We need the piece that joins a fan's motor to the four steel wire arms that carry it. Take the motor's mounting face and axis as datum: the face is flat out to 92 mm diameter, a 62 mm spigot rises 11.5 mm from its middle, and four M4 threads lie on a 76 mm circle at 0, 90, 180 and 270°. Each arm, at 45° to the threads, ends in two parallel 4 mm wires, 11.2 mm between centres, which lie flat on this piece from 33 to 42 mm out; it carries 3.3 kg and 0.3 N m in a damp cold room, and we make 50,000 a year.

The arms end in plain wire, so welding is the simplest joint, and the piece should be weldable steel. A flat ring of DC01 is enough: the motor's face backs it right out to its edge, so it needs little stiffness of its own. I make it 1.9 mm thick.

The bore is 62.6 mm, which leaves 0.3 mm round the spigot and still centres the motor. Powder coating after welding takes about 0.08 mm of that. The outside is 90 mm, just inside the motor's face, and gives the wires a landing beyond their 42 mm.

Four 4.5 mm holes clear the M4 screws. They keep at least 4.4 mm of metal to either edge, over twice the thickness, so one compound die can cut bore, holes and outline together without tearing the webs. Everything lies in one plane, and no forming is needed.

The model, in CadQuery:

```python
"""Centre plate."""

from math import cos, radians, sin
import cadquery as cq

PLATE_D, PLATE_T, GUARD_SCREW_R = 90, 1.9, 38  # centre plate
RIB_ANGLES = (0, 90, 180, 270)
DECK_D = 62
M4_CLEAR = 4.5

GUARD_SCREWS = [(GUARD_SCREW_R * cos(radians(a)), GUARD_SCREW_R * sin(radians(a))) for a in RIB_ANGLES]
PLATE_BORE = DECK_D + 0.6

plate = (
    cq.Workplane("XY")
    .circle(PLATE_D / 2)
    .circle(PLATE_BORE / 2)
    .pushPoints(GUARD_SCREWS)
    .circle(M4_CLEAR / 2)
    .extrude(PLATE_T)
)

result = plate
```
